We need a removable cover for a side opening, 732 × 680 mm, in a rooftop fan cabinet. It should lie flush with the cabinet, standing on the opening's lower edge. A sealing face 20 mm wide runs round the opening, 18 mm behind the cabinet's outer face. A hollow rubber seal, 14 mm wide and 20 mm high, sticks to the cover's back and needs about 110 N to close. Two bought flush handles go at the opening's mid-height, 270 mm either side of its middle; their pockets are 40 × 95 mm and their clips suit a 1.2 mm edge. Steel latch rails and a hook get spot-welded to the back. These fittings weigh 1.1 kg, and one person must lift the lot, 7 kg at most. Two per fan make 600 a year.

Weight and the handles' clips both point to thin steel, so the cover is a folded tray of 1.21 mm galvanised sheet. It weighs about 5.0 kg, or 6.1 kg with its fittings.

The face is 729 × 677 mm, which leaves 1.5 mm at each side. The edges turn back 16 mm. That stiffens the sheet, hides the seal and still stops 2 mm short of the sealing face, so the rubber takes the closing force and not the metal.

The handle cut-outs are 40.4 × 95.4 mm. They sit 1.35 mm above the tray's own middle, because the cover stands on the lower edge while the handles belong at the opening's mid-height.

Laser and brake make it without special tools, and powder coating follows the spot welding.

The model, in CadQuery:

```python
"""Side panel."""

import cadquery as cq

T_SKIN = 1.21
SIZE, RIM, BASE_GAP, POST = 840, 52, 4, 54
FLOOR = RIM + BASE_GAP
OPEN_W, OPEN_H = SIZE - 2 * POST, SIZE - FLOOR - 2 * RIM
SEAM = 0.3
PANEL_GAP, PANEL_DEPTH, PAINT_GAP = 1.5, 16, 0.15
PANEL_W, PANEL_H, PANEL_DROP = OPEN_W - 2 * PANEL_GAP, OPEN_H - 2 * PANEL_GAP, PANEL_GAP - PAINT_GAP  # it stands on the opening's lower edge
PULL_X = 270
POCKET_W = 40
POCKET_H = 95
PULL_PLAY = 0.2
QUARTERS = (0, 90, 180, 270)


def folded(t, width, edge, depth):
    """A folded strip."""
    return (
        cq.Workplane("XZ")
        .moveTo(edge, -depth)
        .lineTo(edge, -2 * t)
        .tangentArcPoint((-2 * t, 2 * t))
        .lineTo(edge - 3 * t, 0)
        .lineTo(edge - 3 * t, -t)
        .lineTo(edge - 2 * t, -t)
        .tangentArcPoint((t, -t))
        .lineTo(edge - t, -depth)
        .close()
        .extrude(width / 2, both=True)
    )


def tray(w, h, depth, t):
    """A sheet with its face on z = 0 and four edges folded down."""
    part = cq.Workplane("XY").box(w - 4 * t, h - 4 * t, t).translate((0, 0, -t / 2))
    for turn, (across, along) in zip(QUARTERS, [(w, h), (h, w)] * 2):
        edge = across / 2
        wall = (
            cq.Workplane("XY")
            .box(t, along - 2 * t - SEAM, depth - 2 * t, centered=(True, True, False))
            .translate((edge - t / 2, 0, -depth))
        )  # closes the corners to a seam
        side = folded(t, along - 4 * t, edge, depth).union(wall)
        part = part.union(side.rotate((0, 0, 0), (0, 0, 1), turn))
    return part


pockets = (
    cq.Workplane("XY")
    .pushPoints([(-PULL_X, PANEL_DROP), (PULL_X, PANEL_DROP)])
    .rect(POCKET_W + 2 * PULL_PLAY, POCKET_H + 2 * PULL_PLAY)
    .extrude(2 * T_SKIN, both=True)
)

result = tray(PANEL_W, PANEL_H, PANEL_DEPTH, T_SKIN).cut(pockets)
```
